This member runs rearward from a vehicle frame's front cross tube and carries a drive unit at its back end. From the cross tube's rear face, two 70 mm wide cross members butt against its outer side, centred at 115 and 265 mm. The plate that carries the drive is welded flat to its inner side from 295 mm rearward, and the gearbox housing begins at 357 mm. All members are 50 mm high and level. A 22 mm round threaded boss for a deck bolt, 54 mm long, stands upright in it at 265 mm, where the bending moment reaches 620 N·m in the vertical plane. The frame works outdoors; 240 are needed a year.

The drive hangs behind the last cross member, so the section at the boss decides. A 50 × 50 × 4 tube in S235 matches the 50 mm height. With 22.3 mm drilled out of roof and floor, about 5.7 cm³ remains, and 620 N·m gives 109 MPa, under half of yield. The hole goes through both walls, so the boss is held at top and bottom and can't tilt under a deck bolt.

I saw it to 350 mm. That leaves 55 mm of side wall for the drive plate's welds, and 7 mm before the gearbox, enough for a 3 mm end cap. Cap, boss and front weld close the tube, so it gets a 5 mm vent in the underside at mid-length, between the two cross members.

The part in FreeCAD (millimetres):

```python
"""Tie."""

import FreeCAD as App
import Part
from FreeCAD import Vector

CROSS = (70, 50, 4)
TIE = (50, 50, 4)
VENT_D = 5
CROSS_Y = 250
CROSS_PITCH = 150
STUB_YS = (CROSS_Y + CROSS_PITCH, CROSS_Y + 2 * CROSS_PITCH)
TIE_FRONT = CROSS_Y + CROSS[0] / 2
TIE_L = 350
DECK_HOLE = 22.3
DECK_YS = (CROSS_Y, STUB_YS[1])


def rounded_bar(w, h, radius, length):
    """A solid bar along X with its long edges rounded."""
    bar = Part.makeBox(length, w, h, Vector(0, -w / 2, -h / 2))
    long_edges = [e for e in bar.Edges if e.BoundBox.XLength > length / 2]
    return bar.makeFillet(radius, long_edges)


def cut_tube(section, length, vent=True):
    """A length of tube along X. One that is welded shut has a vent in its underside."""
    w, h, wall = section
    tube = rounded_bar(w, h, 2 * wall, length)
    tube = tube.cut(rounded_bar(w - 2 * wall, h - 2 * wall, wall, length))
    if vent:
        tube = tube.cut(Part.makeCylinder(VENT_D / 2, h, Vector(length / 2, 0, 0), Vector(0, 0, -1)))
    return tube


tie = cut_tube(TIE, TIE_L)
tie = tie.cut(Part.makeCylinder(DECK_HOLE / 2, 2 * TIE[1], Vector(DECK_YS[1] - TIE_FRONT, 0, -TIE[1])))

result = tie
Part.show(result)
```
